- Closes the rear end of a controller cabinet on a studio trolley; 50 a year.
- Datum: bottom middle of the outer face, x to the right seen from outside, z up.
- Deck below: M6 threads at x = -280, 0 and 280, 20 mm inward.
- Hood over it: 682 mm wide and 183.5 high inside, with 2 mm inner bend radii. Its M5 screws enter from both sides at z = 40 and 150, 20 mm inward.
- Carries a main switch at (-170, 125): 8 mm spindle, four M4 on a 48 mm square, 64 mm square plate outside.
- Carries a 22 mm stop button at (-240, 120), an M16 cable gland at (-240, 45) and an M5 earth stud at (-290, 100).
- Lets out the controller's warm air through at least 140 cm², but no 12 mm finger.
- Hands hit the stop button hard. Indoors.

The panel has to be stiff, airy and screwed on two sides and below, so it is one sheet with three folded edges. 2 mm DC01, laser cut, needs no tool at 50 a year.

The foot and both sides fold inward 30 mm, which stiffens the face behind the stop button and gives the screws their flanges. The foot has 7 mm holes for M6, with room for the bends' scatter. The side flanges are drilled 6.4 mm for M5 clinch nuts, as nobody can reach a loose nut once the hood is on. Where foot and sides meet, 6 mm corner notches keep the folds apart.

The sheet is 181.5 mm high, 2 mm short of the hood's roof, so its top corners clear the hood's bend radii. Across, a panel of 682 mm, just as wide as the hood is inside, would leave nothing for paint and the bends' scatter. So it is 681 mm wide, 0.5 mm clear on each side; the hood's screws draw the hood's sides in.

Nineteen slots of 8 × 110 mm open about 165 cm² and keep a finger out. They start 14 mm beside the switch's plate, with 12 mm of metal between them.

CAD program (CadQuery, mm):

```python
"""Cabinet back."""

import cadquery as cq

CLEARANCE = {2.5: 2.9, 3: 3.4, 4: 4.5, 5: 5.5, 6: 6.6, 8: 9, 12: 13.5, 16: 17.5}
CLINCH_HOLE = 6.4
STUD_HOLE = 5


def corners(w, h):
    return [(i * w / 2, j * h / 2) for i, j in ((1, 1), (-1, 1), (-1, -1), (1, -1))]


DECK_W = 685
CABINET_H = 185
HOOD_T = 1.5
END_T = 2
END_FLANGE = 30
BEND_R = 2
END_PLAY = 1  # across, inside the hood, for paint and the bends' scatter
END_W, END_H = DECK_W - 2 * HOOD_T - END_PLAY, CABINET_H - HOOD_T - BEND_R
END_FOOT_SCREWS, END_SIDE_SCREWS, END_SCREW_IN, END_NOTCH = (-280, 0, 280), (40, 150), 20, 6
FOOT_HOLE = 7
BACK_EARTH = (-290, 100)
STOP_BUTTON = (-240, 120)
MAINS_GLAND = (-240, 45)
MAIN_SWITCH, SWITCH_SCREWS, SWITCH_HOLE = (-170, 125), corners(48, 48), 12  # on the cabinet's back
GLAND_HOLE = 16.5
BUTTON_HOLE = 22.5
VENT, VENTS = (8, 110), [(x, 95) for x in range(-120, 241, 20)]


def channel(w, h, t, length):
    """A bent U, extruded up from z = END_NOTCH: its back lies on y = 0, its legs reach y = h."""
    inside = (
        cq.Workplane("XY", origin=(0, t, END_NOTCH))
        .box(w - 2 * t, h - t, length, centered=(True, False, False))
        .edges("|Z and <Y")
        .fillet(BEND_R)
    )
    return (
        cq.Workplane("XY", origin=(0, 0, END_NOTCH))
        .box(w, h, length, centered=(True, False, False))
        .edges("|Z and <Y")
        .fillet(BEND_R + t)
        .cut(inside)
    )


def foot(w, h, t):
    """The fold along the panel's lower edge, up to z = END_NOTCH."""
    inside = (
        cq.Workplane("XY", origin=(0, t, t))
        .box(w, h - t, END_NOTCH - t, centered=(True, False, False))
        .edges("|X and <Y and <Z")
        .fillet(BEND_R)
    )
    return (
        cq.Workplane("XY")
        .box(w, h, END_NOTCH, centered=(True, False, False))
        .edges("|X and <Y and <Z")
        .fillet(BEND_R + t)
        .cut(inside)
    )


def cabinet_end(openings):
    """A panel on y = 0, with its foot and both sides folded toward +y."""
    inner = END_W / 2 - END_NOTCH
    foot_holes = (
        cq.Workplane("XY")
        .pushPoints([(x, END_SCREW_IN) for x in END_FOOT_SCREWS])
        .circle(FOOT_HOLE / 2)
        .extrude(END_T)
    )
    nut_holes = (
        cq.Workplane("YZ")
        .pushPoints([(END_SCREW_IN, z) for z in END_SIDE_SCREWS])
        .circle(CLINCH_HOLE / 2)
        .extrude(END_W / 2 + 1, both=True)
    )
    return (
        channel(END_W, END_FLANGE, END_T, END_H - END_NOTCH)
        .union(foot(2 * inner, END_FLANGE, END_T))
        .cut(openings)
        .cut(foot_holes)
        .cut(nut_holes)
    )


def back_openings():
    return (
        cq.Workplane("XZ")
        .pushPoints(VENTS)
        .slot2D(VENT[1], VENT[0], 90)
        .pushPoints([STOP_BUTTON])
        .circle(BUTTON_HOLE / 2)
        .pushPoints([MAINS_GLAND])
        .circle(GLAND_HOLE / 2)
        .pushPoints([BACK_EARTH])
        .circle(STUD_HOLE / 2)
        .center(*MAIN_SWITCH)
        .circle(SWITCH_HOLE / 2)
        .pushPoints(SWITCH_SCREWS)
        .circle(CLEARANCE[4] / 2)
        .extrude(-END_T)
    )


result = cabinet_end(back_openings())
```
